Design the right wall of a delivery cart's cabinet, together with the right half of its back. Medicine and meals travel in it, and it is wiped with disinfectant every day.

Measure x from the cabinet's middle, y rearward from midway between the frame posts, and z from the top of the floor sheet. The roof sheet's underside is at z 600. Post faces stand at x 231, and 3 mm of shims go between them and the wall. The front sheet's rear face meets the wall at y -320. Cables climb behind the back from y 305. A matching left half meets this one at x 0.

Shelf rails lie on the inside. Their M5 screws pass through to the posts at y ±277.5, z 214 and 414. Each shelf carries 250 N. The joints must be tight to liquid. 300 a year.

Daily disinfectant and food call for stainless steel 304. The rail screws run on through the shims into the posts, so the wall is only clamped between them and 1 mm is enough.

I cut one blank by laser and fold it once. Side and half back are then one piece, and the rear corner is a smooth bend of 1 mm inside radius instead of a weld. The only upright seam in the back lies in the middle, where it is easy to reach. Floor, roof and front sheets are welded along the other edges.

The wall's outer face is at x 228, which leaves the 3 mm for shims. The back's outer face is at y 290, clear of the cables. The sheet is 600 mm high and fits between floor and roof.

Four 6.6 mm holes take the M5 screws with 0.8 mm of play each way, because a welded liner and a welded frame never match exactly. Left open, that play would let liquid creep past the screws to the posts. So each hole gets a ring of neutral-curing, food-safe silicone sealant between rail and wall, and another under the screw's head. The screws are tightened while it is wet: it squeezes out to a film, and the steel is still clamped metal to metal. A rail that has been taken off goes back on fresh silicone.

The model, in CadQuery:

```python
"""Right liner. Z counts from the ground here: the top of the floor sheet, the brief's z 0, lies at z 281."""

import math
import cadquery as cq

FRONT = -390
DOOR_ANGLE = 11
DOOR_RIM = 15
CLEAR = {3: 3.4, 4: 4.5, 5: 5.5, 6: 6.6, 8: 9}
SET_HOLE = CLEAR[6]  # for M5 screws into the welded frame: the piece can be set by 0.8 each way
TUBE = 25
DECK_Z = 280
LINER_HALF = 228
LINER_T = 1
LINER_TOP = 881
FRAME_FRONT = -290
LINER_BACK = 290
FRAME_REAR = -FRAME_FRONT
SHELF_Z = (495, 695)
PANEL_T = 3
PANEL_BACK = DOOR_RIM + PANEL_T
GASKET_T = 8
GASKET_SQUEEZE = 2.3
FACE_Y = PANEL_BACK + GASKET_T - GASKET_SQUEEZE
FACE_T = 1.2


def tan(degrees):
    return math.tan(math.radians(degrees))


def cos(degrees):
    return math.cos(math.radians(degrees))


POST_Y = (FRAME_FRONT + TUBE / 2, FRAME_REAR - TUBE / 2)


def face_y(x, depth=FACE_Y + FACE_T):
    """Where a plane that lies depth behind the doors' chords crosses x."""
    return FRONT + depth / cos(DOOR_ANGLE) + abs(x) * tan(DOOR_ANGLE)


def make_right_liner():
    low = DECK_Z + LINER_T
    front = face_y(LINER_HALF)
    inner_x = LINER_HALF - LINER_T
    inner_y = LINER_BACK - LINER_T
    liner = (
        cq.Workplane("XY", origin=(0, 0, low))
        .polyline([
            (LINER_HALF, front), (LINER_HALF, LINER_BACK), (0, LINER_BACK),
            (0, inner_y), (inner_x, inner_y), (inner_x, front),
        ])
        .close()
        .extrude(LINER_TOP - low)
    )
    # the bend
    liner = (
        liner.edges("|Z")
        .edges(cq.selectors.NearestToPointSelector((inner_x, inner_y, (low + LINER_TOP) / 2)))
        .fillet(LINER_T)
    )
    liner = liner.edges("|Z").edges(">X and >Y").fillet(2 * LINER_T)
    # silicone between rail and wall and under the screws' heads seals these holes
    holes = (
        cq.Workplane("YZ", origin=(LINER_HALF, 0, 0))
        .pushPoints([(y, z) for y in POST_Y for z in SHELF_Z])
        .circle(SET_HOLE / 2)
        .extrude(-3)
    )
    return liner.cut(holes)


result = make_right_liner()
```
